A rider's back needs a soft layer over a thin metal backrest, on a chair used in rain and on rough ground. The backrest's inner face has a flat 264 mm wide, then corners of 123 mm radius that lead to sides 510 mm apart. Heights count from the top of the seat cushion: the metal face ends at 212 mm, and a hard tube behind it goes on up to 227 mm. Four rivet heads, 9.5 mm wide and 1.3 mm high, stand on the flat, 70 mm to either side of its middle, at 37 and 191 mm. The rider leans with up to 700 N. The sides beside the hips must keep their full width. One goes on each chair, so 40 a year.

I make one piece of 25 mm closed-cell foam sheet, polyethylene or EVA, which doesn't soak up rain. It is cut to a plain rectangle, set warm to the corner radius and glued on. A single pad has no seam across the back. The foam gives way over the rivet heads, so it needs no pockets for them.

Over the flat alone the push is 700 / (264 x 222) = 0.012 MPa, which 25 mm of foam has to bear without bottoming on the metal. That is to be tried with a rider.

The pad starts 2 mm above the cushion, so the two don't rub, and ends at 224 mm. It thus stands 12 mm above the metal face and shields the back from most of the tube behind.

At each side it follows the corner for 60 of its 90 degrees and stops there. Further forward it would take 25 mm from each side of the hips.

The model, in CadQuery:

```python
"""Back pad."""

import math
import cadquery as cq

TUBE_W, HOOP_Y = 30, 272  # flat oval tube; 510 stay clear for the hips of a rider of 160 kg
HOOP_REAR = 247
HOOP_R = 140
HOOP_X = HOOP_REAR - HOOP_R
PANEL_T = 2
PAD_T, PAD_LOW, PAD_TOP, PAD_ARC = 25, 606, 828, 60


def sin(degrees):
    return math.sin(math.radians(degrees))


def cos(degrees):
    return math.cos(math.radians(degrees))


def level(z):
    return cq.Workplane("XY", origin=(0, 0, z))


PANEL_R = HOOP_R - TUBE_W / 2


def make_back_pad():
    """It ends behind the hips. The seat cushion's top lies at z = 604, x points to the rear, and the hoops are the tubes behind the metal face."""
    outer = PANEL_R - PANEL_T
    inner = outer - PAD_T

    def bend(r, angle, s):
        """A point on the bend of radius r on side s."""
        return HOOP_X + r * cos(angle), s * (HOOP_Y - HOOP_R + r * sin(angle))

    return (
        level(PAD_LOW)
        .moveTo(*bend(outer, PAD_ARC, -1))
        .threePointArc(bend(outer, PAD_ARC / 2, -1), bend(outer, 0, -1))
        .lineTo(*bend(outer, 0, 1))
        .threePointArc(bend(outer, PAD_ARC / 2, 1), bend(outer, PAD_ARC, 1))
        .lineTo(*bend(inner, PAD_ARC, 1))
        .threePointArc(bend(inner, PAD_ARC / 2, 1), bend(inner, 0, 1))
        .lineTo(*bend(inner, 0, -1))
        .threePointArc(bend(inner, PAD_ARC / 2, -1), bend(inner, PAD_ARC, -1))
        .close()
        .extrude(PAD_TOP - PAD_LOW)
    )


result = make_back_pad()
```
